Wet epoxy, poured into a fibre ferrule and then oven-cured, must not run out along the fibres at the back. This piece closes the ferrule's rear pocket, which is 3.6 mm wide, 1.5 mm high and 2.5 mm deep from the ferrule's rear face. A flat ribbon of twelve fibres, 3.0 x 0.3 mm, passes straight through the middle, and the fibres' tips are still free, since the ferrule goes on later. Behind the ferrule there is a channel 3.7 mm wide, which narrows 1.1 mm behind that same rear face. The piece carries no load beyond being pushed in by hand. The yearly need is 400,000.

Silicone rubber suits this, because it closes softly round glass fibres and stands the curing heat. I mould it as a closed block with the pocket's own section, 3.6 x 1.5 mm, and a 3.0 x 0.3 mm slot for the ribbon. That leaves 0.3 mm of rubber at the sides and 0.6 mm above and below. A slit sleeve would go on from the side, but the slit would be a path for the epoxy, and the fibre tips are still free to thread.

The length is 3.5 mm: 2.5 mm fills the pocket and 1 mm stands out behind, to hold while pushing it in. That end stays 0.1 mm short of the narrow part of the channel. The front edges are chamfered, 0.3 mm above and below, so that the soft block finds the pocket. A blade on the mould's core forms the slot.

The model, in CadQuery:

```python
"""Ferrule boot. A closed sleeve round the ribbon, which slips into the ferrule's pocket and holds back the wet epoxy.

x runs back from the ferrule's front face, so the ferrule's rear face is at x = 8.
"""

import cadquery as cq

FIBRES = 12
FIBRE_PITCH = 0.25
POCKET_X = 5.5
POCKET_W = 3.6
POCKET_H = 1.5
RIBBON_END = 9
RIBBON_W = FIBRES * FIBRE_PITCH
RIBBON_H = 0.3


def block(x0, x1, width, height):
    return cq.Workplane("XY", origin=(x0, 0, 0)).box(x1 - x0, width, height, centered=(False, True, True))


def ribbon_slot():
    return block(POCKET_X, RIBBON_END, RIBBON_W, RIBBON_H)


boot = (
    block(POCKET_X, RIBBON_END, POCKET_W, POCKET_H)
    .faces("<X").edges("|Y").chamfer(0.3)
    .edges("|Z and <X").chamfer(0.08)
    .cut(ribbon_slot())
)

result = boot
```
